A lidar on our robot looks out between two decks. Your part holds them 40 mm apart, at four places.

From below, an M6 stud comes through the lower deck and stands 10 mm above it. From above, an M6 × 12 stud is welded to the underside of the top deck. Its weld flange is 7.5 mm across and 1 mm high, and its thread starts 2 mm below the deck. Both decks must seat flat on your part.

The nearest spacers stand 158 mm from the lidar's axis, and each may hide no more than 6° of its view. The worst load on one is 290 N down, with 30 N across, when a loaded robot stops hard. It must be possible to tighten it between the decks with an open spanner. Dry indoor use; 400 a year.

View and spanner pull in opposite directions, and a hexagon bar of 12.7 mm across flats suits both. It is 14.7 mm over its corners, which hides 5.3° at 158 mm, and it needs no flats milled. I turn it from free-cutting steel to 40 mm length and blacken it, which also keeps reflections down.

A 5 mm bore runs right through, with an M6 thread 14 mm deep at each end. Both studs engage over 10 mm and neither reaches the end of its thread, so both decks are clamped against the faces.

At the top, a recess 8 mm wide and 2 mm deep takes the weld flange. Without it the spacer would stand on the flange and not on the deck. The thread there starts below the recess, where the stud's own thread begins.

The load is light: 290 N on the 89 mm² left round the recess is about 3 MPa.

The part in CadQuery (millimetres):

```python
"""Deck spacer."""

import math

import cadquery as cq

DECK_GAP = 40
POST_AF = 12.7
POST_THREAD = 14
STUD_SEAT_D, STUD_SEAT = 8, 2  # room for a weld stud's flange

spacer = (
    cq.Workplane("XY")
    .polygon(6, POST_AF / math.cos(math.pi / 6))
    .extrude(DECK_GAP)
    .faces("<Z")
    .workplane()
    .cboreHole(5, 6, POST_THREAD)  # M6
    .faces(">Z")
    .workplane()
    .cboreHole(6, STUD_SEAT_D, STUD_SEAT, depth=STUD_SEAT + POST_THREAD)  # M6
)

result = spacer
```
